Nine axles a year are needed for the shoulders of a light delta robot arm.

Background: a forked link swings on a fixed tongue. The axle passes through a ball bearing, two bushes meeting end to end, and a second bearing, and clamps them together.

- Datum: the outer face of the first bearing. The last bearing's outer face is 39 mm away.
- Bores: 5 mm in the bearings, 5.02 mm in the bushes.
- Bearings: 4 mm wide. The inner ring is 6.8 mm across, and the shield is sunk 0.3 mm out to 8.6 mm. Only the inner ring may be clamped.
- The tongue's faces lie 7.5 and 31.5 mm from the datum.
- A standard M4 locknut, 5 mm high, closes the far end.
- Load: up to 130 N across the axle, nearly all on one bearing.
- It must come out for service with a hex key and a spanner.

Taking no help from the bush outside the tongue, 130 N acts 5.5 mm from its face. That is 0.72 N m on a 5 mm pin, or 59 MPa, which stainless 303 carries easily. It also turns well.

The shank is 4.99 mm, which slides through bearings and bushes with hardly any play. It is 38.2 mm long, 0.8 mm shorter than the stack, so the nut lands on the bearing's inner ring and not on the end of the shank.

A relief 3 mm in diameter and 1.5 mm wide lets the threading tool run out. The M4 thread follows to 46 mm: the nut engages over 4.3 mm, and 2 mm shows beyond it.

The head is 8 mm across. It presses on the inner ring and stays inside the sunk shield's 8.6 mm. It is 3.5 mm high, with a broached socket for a 3 mm key, 2.5 mm deep.

The model, in build123d:

```python
"""Shoulder pin."""

from functools import cache
from build123d import *

PIN_D, PIN_SHANK, PIN_L, PIN_RELIEF = 4.99, 38.2, 46, (3, 1.5)
PIN_HEAD, PIN_KEY, PIN_SOCKET = (8, 3.5), 3, 2.5
DOWN = (Align.CENTER, Align.CENTER, Align.MAX)


def facing(at, way):
    """The place of a screw or hole at a point: its head, or mouth, looks that way."""
    return Location(Plane(Vector(at), z_dir=Vector(way)))


def on_top(points, z, way=1):
    return [facing((x, y, z), (0, 0, way)) for x, y in points]


def drill(d, depth, places):
    with Locations(*places):
        Cylinder(d / 2, depth, align=DOWN, mode=Mode.SUBTRACT)


def spun(points):
    """A turned solid about z, from its (radius, z) points."""
    with BuildPart(mode=Mode.PRIVATE) as part:
        with BuildSketch(Plane.XZ):
            with BuildLine():
                Polyline(*points, close=True)
            make_face()
        revolve(axis=Axis.Z)
    return part.part


def pin_profile():
    """(radius, z) from the head's top to the tip."""
    (head, high), (neck, wide) = PIN_HEAD, PIN_RELIEF
    return [(head / 2 - 0.4, high), (head / 2, high - 0.4), (head / 2, 0), (PIN_D / 2, 0), (PIN_D / 2, 0.3 - PIN_SHANK), (PIN_D / 2 - 0.3, -PIN_SHANK),
            (neck / 2, -PIN_SHANK), (neck / 2, -PIN_SHANK - wide), (2, -PIN_SHANK - wide), (2, 0.5 - PIN_L), (1.5, -PIN_L)]


@cache
def make_shoulder_pin():
    """Origin under the head; M4 at the tip."""
    with BuildPart() as pin:
        add(spun([(0, PIN_HEAD[1]), *pin_profile(), (0, -PIN_L)]))
        with BuildSketch(Plane.XY.offset(PIN_HEAD[1])):
            RegularPolygon(PIN_KEY / 2, 6, major_radius=False)
        extrude(amount=-PIN_SOCKET, mode=Mode.SUBTRACT)
        drill(PIN_KEY, PIN_SOCKET + 0.5, on_top([(0, 0)], PIN_HEAD[1]))
    return pin.part


result = make_shoulder_pin()
```
